- Hub and end wall of an outer-rotor motor. It joins the magnet ring to two bearings and a small gear.
- Datum: the face that the first bearing stands against; plus is toward the stator.
- Bearings: 28 mm outside, 7 wide, 2 mm apart, from 0 to +16.
- Gear shank: 19.05 mm across, with a flat 8.9 mm from the axis, from -4.8 to -0.5.
- Magnet ring: steel, 85.8 mm bore, 93 outside, starts at -1.6. Magnets line it from +4.6.
- Fixed coils: radius 27 to 37 mm, from +0.6. The stator's hub leaves a hollow 37 mm across from +2.1 on.
- Fixed pins 23 to 35 mm from the axis end at -3.5. The gears on them end at -5.8.
- A turning housing, 98 mm in bore, surrounds it all.
- 4.6 N m peak, 1,170 rpm, warm. 1,000 a year.

Pins and coils leave 4.1 mm between them, so the end wall is a 2 mm web, with 0.9 mm to the pins and 1.2 mm to the coils. A hub 33 mm across carries both bearings inside the stator's hollow, with 2 mm of air round it.

The bell is S235, like the ring it carries. Bearings, ring and gear are steel too, so none of the three fits changes as the motor warms. Bearing seat, pilot bore and spigot are turned in one chucking, because their run-out goes straight into the air gap. The gear's socket, with its flat, is broached.

The magnet ring is pressed on a spigot of 85.88 mm against a 1 mm flange. The spigot's rim ends 1.5 mm before the magnets; closer steel would draw off their flux. Its inside is 76 mm across, clear of the coils. Six 12 mm holes pierce the web.

The part in FreeCAD (millimetres):

```python
"""Rotor bell. The brief's datum, the face that the first bearing stands against, lies at z = -1.6 here; +z is toward the stator."""

import math
import FreeCAD as App
import Part
from FreeCAD import Vector

SHIM_T = 1
PINION_W = 10
SUN_W = 9
SUN_SHANK = 19
SUN_FLAT = 8.9
SUN_SHANK_L = 4.3
CARRIER_T = 7
CARRIER_Z = -32
THRUST_T = 0.5
PLANET_PLAY = 0.1
SUN_LEAD = 1
CARRIER_FACE = CARRIER_Z + CARRIER_T
PINION_Z = CARRIER_FACE + THRUST_T + PLANET_PLAY
WHEEL_Z = PINION_Z + PINION_W
SUN_Z = WHEEL_Z - SUN_LEAD
STATOR_R = 40
STACK_Z = 3
AIR_GAP = 0.4
MAGNET_T = 2.5
ROTOR_R = 46.5
BELL_Z, BELL_WEB, BELL_FLANGE_T, BELL_PRESS = -4.2, 2, 1, 0.08  # the bell is steel, so its three fits stay as they are when it warms
BELL_NOSE_R, BELL_HUB_R, BELL_RIM_R, MAGNET_GAP = 13.5, 16.5, 38, 1.5  # the rim ends short of the magnets, whose flux it would draw off
BELL_HOLE_D, BELL_HOLE_R, BELL_HOLES = 12, 28, 6
ROTOR_OD = 28
ROTOR_W = 7
ROTOR_Z = -1.6
ROTOR_PRESS = 0.01  # M6, with retaining compound
ROTOR_SHIMS = 2  # between the inner rings
ROTOR_BORE_R = STATOR_R + AIR_GAP + MAGNET_T
ROTOR_STEP = ROTOR_W + ROTOR_SHIMS * SHIM_T
CLIP_Z = ROTOR_Z + ROTOR_STEP + ROTOR_W
BELL_FRONT = SUN_Z + SUN_W
BELL_INSIDE = BELL_Z + BELL_WEB
BELL_RIM_END = STACK_Z - MAGNET_GAP
ROTOR_START = BELL_Z + BELL_FLANGE_T


def chamfered(corners):
    """The points of a turned outline. A corner is (r, z), or (r, z, chamfer)."""
    points = []
    for before, corner, after in zip(corners[-1:] + corners[:-1], corners, corners[1:] + corners[:1]):
        if len(corner) == 2:
            points.append(corner)
            continue
        for other in (before, after):
            share = corner[2] / math.dist(corner[:2], other[:2])
            points.append((corner[0] + share * (other[0] - corner[0]), corner[1] + share * (other[1] - corner[1])))
    return points


def half_section(corners):
    points = [Vector(r, 0, z) for r, z in chamfered(corners)]
    return Part.Face(Part.makePolygon(points + points[:1]))


def d_shape(diameter, flat, z, length):
    shank = Part.makeCylinder(diameter / 2, length, Vector(0, 0, z))
    return shank.cut(Part.makeBox(diameter, diameter, length, Vector(flat, -diameter / 2, z)))


BELL_SPIGOT_R = ROTOR_BORE_R + BELL_PRESS / 2
ROTOR_SEAT_R = (ROTOR_OD - ROTOR_PRESS) / 2
BELL = [(SUN_FLAT - 0.1, BELL_FRONT), (BELL_NOSE_R, BELL_FRONT), (BELL_NOSE_R + BELL_Z - BELL_FRONT, BELL_Z), (ROTOR_R, BELL_Z, 0.4), (ROTOR_R, ROTOR_START), (BELL_SPIGOT_R, ROTOR_START),
        (BELL_SPIGOT_R, BELL_RIM_END, 0.4), (BELL_RIM_R, BELL_RIM_END), (BELL_RIM_R, BELL_INSIDE), (BELL_HUB_R, BELL_INSIDE), (BELL_HUB_R, CLIP_Z, 0.5), (ROTOR_SEAT_R, CLIP_Z, 0.5),
        (ROTOR_SEAT_R, ROTOR_Z), (ROTOR_OD / 2 - 1.5, ROTOR_Z), (ROTOR_OD / 2 - 1.5, BELL_FRONT + SUN_SHANK_L), (SUN_FLAT - 0.1, BELL_FRONT + SUN_SHANK_L)]

bell = half_section(BELL).revolve(Vector(0, 0, 0), Vector(0, 0, 1), 360)
bell = bell.cut(d_shape(SUN_SHANK, SUN_FLAT, BELL_FRONT, SUN_SHANK_L))
for i in range(BELL_HOLES):
    angle = 2 * math.pi * i / BELL_HOLES
    center = Vector(BELL_HOLE_R * math.cos(angle), BELL_HOLE_R * math.sin(angle), BELL_Z)
    bell = bell.cut(Part.makeCylinder(BELL_HOLE_D / 2, BELL_WEB, center))

result = bell
Part.show(result)
```
